Sheets of this shape, 250,000 a year, make up the 25 mm long stator core of a 200 W servo motor whose 8-pole rotor, 29.25 mm across, turns at 3,000 rpm. The core is shrunk into a 55 mm bore in aluminium and carries twelve coils, one to a tooth, each of 75 turns of 0.38 mm wire over a 0.25 mm film; three 1.5 mm pegs on a 25.2 mm radius, 120° apart, must line up sheets and end insulators.

The field alternates at 4 x 50 = 200 Hz, so the core has to be thin insulated sheet. Fifty sheets of 0.5 mm electrical steel fill the 25 mm, and at 250,000 a year a progressive die cuts pilot and peg holes, slots, bore and outline.

The outside is 55.09 mm, for 0.09 mm of shrink. The 30 mm bore leaves 0.375 mm round the rotor.

Teeth are 4.2 mm wide with parallel sides, so a coil sits evenly along them. Each slot is then about 50 mm² and takes two coil sides, 2 x 75 x 0.113 = 17 mm² of copper. That is a third full, which leaves room for film and for the winding needle. The slot mouth is 2 mm, wide enough for the wire.

The 1.6 mm peg holes lie behind teeth, where the ring is 3.7 mm deep. Behind the slots it narrows to 2.9 mm.

The part in CadQuery (millimetres):

```python
"""Stator lamination."""

from math import cos, pi, radians, sin
import cadquery as cq

SHRINK = 0.09
STATOR_D = 55
STATOR_BORE = 30
LAMINATION = 0.5
SLOTS, TOOTH, YOKE_R, SHOE_R, SHOE_TIP_R, SLOT_OPENING = 12, 4.2, 23.8, 16.6, 15.9, 2
PEG_R = 25.2
PEG_HOLE_D = 1.6


def polar(radius, angle):
    return radius * cos(radians(angle)), radius * sin(radians(angle))


def turned_by(point, angle):
    c, s = polar(1, angle)
    return point[0] * c - point[1] * s, point[0] * s + point[1] * c


PEG_POINTS = [polar(PEG_R, angle) for angle in (0, 120, 240)]


def slot_corners():
    """The corners of a slot centred on the x axis."""
    half = [
        (STATOR_BORE / 2 - 1, -SLOT_OPENING / 2),
        (SHOE_TIP_R, -SLOT_OPENING / 2),
        turned_by((SHOE_R, TOOTH / 2), -180 / SLOTS),
        turned_by((YOKE_R, TOOTH / 2), -180 / SLOTS),
    ]
    return [*half, (YOKE_R / cos(pi / SLOTS), 0), *[(x, -y) for x, y in half[::-1]]]


# The widest corners of the slot, at the yoke, are rounded
slot = (
    cq.Workplane("XY")
    .polyline(slot_corners())
    .close()
    .extrude(LAMINATION)
    .edges("|Z")
    .edges("<Y or >Y")
    .fillet(0.4)
    .val()
)

lamination = (
    cq.Workplane("XY")
    .circle((STATOR_D + SHRINK) / 2)
    .circle(STATOR_BORE / 2)
    .pushPoints(PEG_POINTS)
    .circle(PEG_HOLE_D / 2)
    .extrude(LAMINATION)
    .polarArray(0, 180 / SLOTS, 360, SLOTS)
    .cutEach(lambda loc: slot.moved(loc))
)

result = lamination
```
